A tug holds an aircraft's nose wheels down with two arms, each on a slide that an operator pushes along a rail by hand. Design the slide's base plate; 40 a year, outdoors.

Zero is the arm's pin, on the rail's centreline and 86 mm above the rail. The rail is 180 mm wide. Bearing strips 2 mm thick lie on it, and 20 mm wide guide bars run along both edges with 0.5 mm play. The arm presses with up to 1.05 kNm. Its two bearing lugs stand 62.5 mm to each side, 130 mm long. Its 60 mm cylinder then pulls with up to 10 kN on a bracket 95 mm ahead; folded, it lies along the centreline ahead of that, down to 14 mm above the rail.

An M20 × 1.5 index plunger, 140 mm ahead of the pin, works in a row of holes 70 mm off centre. On the same side a 9 mm cable rises 24 mm off centre, 45 mm ahead. Fully back, the rail ends 85 mm behind the pin; a 13 mm screw head stands 18 mm short of that end.

The length comes from tipping. 1.05 kNm over 380 mm of guide is about 2.8 kN at each end, which a hand-moved slide bears easily. So the plate runs from 295 mm ahead of the pin to 85 mm behind it, where it ends flush with the rail when fully back. It is 221 mm wide, to cover both guide bars.

It is 12 mm S355, laser-cut, with lugs and bracket welded on, then zinc-plated. That thickness also gives the index plunger its thread, 70 mm off centre.

The plate's top lies 14 mm above the rail, just where the folded cylinder comes down to. A slot 92 mm wide and 165 mm deep in the front edge keeps the two apart. A notch of 20 × 25 mm in the rear edge swallows the stop screw's head.

Four 9 mm holes along each side take M8 screws into the guide bars, and a 24 mm hole passes the cable.

The part in FreeCAD (millimetres):

```python
"""Carriage. x = 0 is the rail's centreline; y runs to the rear, with the arm's pin at y = 2685; z = 0 is the plate's underside, 84 mm below the pin."""

import FreeCAD as App
import Part
from FreeCAD import Vector

THIN = 12
CLEAR = {3: 3.2, 5: 5.8, 6: 6.6, 8: 9, 10: 11, 12: 13.5, 16: 17.5, 20: 21, 24: 26}  # ISO 273 clearance holes
END_PLAY = 0.5
RAIL_W = 180
CARRIAGE_Y = (2390, 2770)
CARRIAGE_FORK = (46, 2555)
CARRIAGE_NOTCH = (10, 2745)
CABLE_AT = (24, 2640)
INDEX_AT = (70, 2545)
GIB_W = 20
GIB_SCREW_Y = range(2415, 2746, 110)


def shifted(points, by):
    return [(x + by[0], y + by[1]) for x, y in points]


def both_halves(points):
    return [*points, *[(-x, y) for x, y in reversed(points)]]


def outline(points, r=0):
    wire = Part.makePolygon([Vector(x, y, 0) for x, y in [*points, points[0]]])
    plate = Part.Face(wire).extrude(Vector(0, 0, THIN))
    corners = [e for e in plate.Edges if e.BoundBox.ZLength > THIN / 2]
    return plate.makeFillet(r, corners) if r else plate


def holes(points, d):
    return [Part.makeCylinder(d / 2, THIN + 2, Vector(x, y, -1)) for x, y in points]


CARRIAGE_HALF = RAIL_W / 2 + END_PLAY + GIB_W
CARRIAGE_MIDDLE = sum(CARRIAGE_Y) / 2
GIB_HOLES = [(0, y - CARRIAGE_MIDDLE) for y in GIB_SCREW_Y]
GIB_X = CARRIAGE_HALF - GIB_W / 2

# The folded arm's cylinder lies in the fork, the rail's rear stop in the notch
piece = outline(both_halves([CARRIAGE_FORK, (CARRIAGE_FORK[0], CARRIAGE_Y[0]), *[(CARRIAGE_HALF, y) for y in CARRIAGE_Y], (CARRIAGE_NOTCH[0], CARRIAGE_Y[1]), CARRIAGE_NOTCH]), 6)
piece = piece.cut([
    *holes(both_halves(shifted(GIB_HOLES, (GIB_X, CARRIAGE_MIDDLE))), CLEAR[8]),
    *holes([INDEX_AT], 20),
    *holes([CABLE_AT], 24),
])

result = piece
Part.show(result)
```
